- Closes a junction box with 400 V inside, on the front and at both open ends.
- Box: a channel 80 wide, its walls 175 long, but the lips and the front 4 mm of the walls only 171, which leaves room for the lid's bends. The front lips' outer face is 41 above the back of the floor, with six M3 nuts at ±32 across and 0 and ±70 along.
- The floor is 2 thick and runs on past both ends; fixing washers on it begin 92 from the middle.
- An earth lead inside ends in an M4 ring at the upper end, 24 above the back of the floor. Its screw comes from outside, with a serrated washer under the head.
- The box stands upright in dry indoor air and gets as warm as the motor.
- It is opened for service with a hex key.
- 300 a year.

One sheet closes three sides: it lies on the lips and folds down over both ends. That spares separate end plates and their screws. At this volume, laser cutting and two bends need no press tool. 5052-H32 takes the bends without cracking, and powder coat protects it.

The lid is 180 mm long outside in 2 mm sheet. Its ends pass the walls with 0.5 mm to spare and stay 2 mm clear of the fixing washers. They stop 0.5 mm above the floor, so the lid always seats on the lips.

Six 3.4 mm holes take the M3 screws. The upper end has a 4.5 mm hole for the earth screw. Coated sheet cannot be trusted to make contact through its fixing screws, so the lid gets its own lead. The serrated washer under that lead's screw bites through the coat, and must not be left out.

CAD program (build123d, mm):

```python
"""Lid. Folded down at both ends, which close the channel.
y points to the box's upper end and z out of its front; z = 0 is the back of the box's floor."""

from build123d import *

CLEAR = {2.5: 2.9, 3: 3.4, 4: 4.5, 5: 5.5, 6: 6.6, 8: 9, 10: 11}
BOX_W = 80
BOX_H = 180
BOX_DEPTH = 41
SHEET, BEND_R = 2, 2
BOX_GAP = 0.5
LID_SCREWS = [(x, y) for x in (-32, 32) for y in (-70, 0, 70)]
LID_EARTH_Z = 24


def holes(places, d, start, end):
    """Holes along z, between two levels."""
    with Locations(*[(x, y, (start + end) / 2) for x, y in places]):
        Cylinder(d / 2, abs(end - start), mode=Mode.SUBTRACT)


LID_TOP, LID_HEM = BOX_DEPTH + SHEET, SHEET + BOX_GAP

with BuildPart() as lid:
    with BuildSketch(Plane.YZ):
        RectangleRounded(BOX_H, 2 * LID_TOP, BEND_R + SHEET)
        RectangleRounded(BOX_H - 2 * SHEET, 2 * BOX_DEPTH, BEND_R, mode=Mode.SUBTRACT)
        with Locations((0, LID_HEM)):
            Rectangle(2 * BOX_H, BOX_H, align=(Align.CENTER, Align.MAX), mode=Mode.SUBTRACT)
    extrude(amount=BOX_W / 2, both=True)
    holes(LID_SCREWS, CLEAR[3], BOX_DEPTH, LID_TOP)
    with Locations((0, BOX_H / 2, LID_EARTH_Z)):
        Cylinder(CLEAR[4] / 2, 4 * SHEET, rotation=(90, 0, 0), mode=Mode.SUBTRACT)

result = lid.part
```
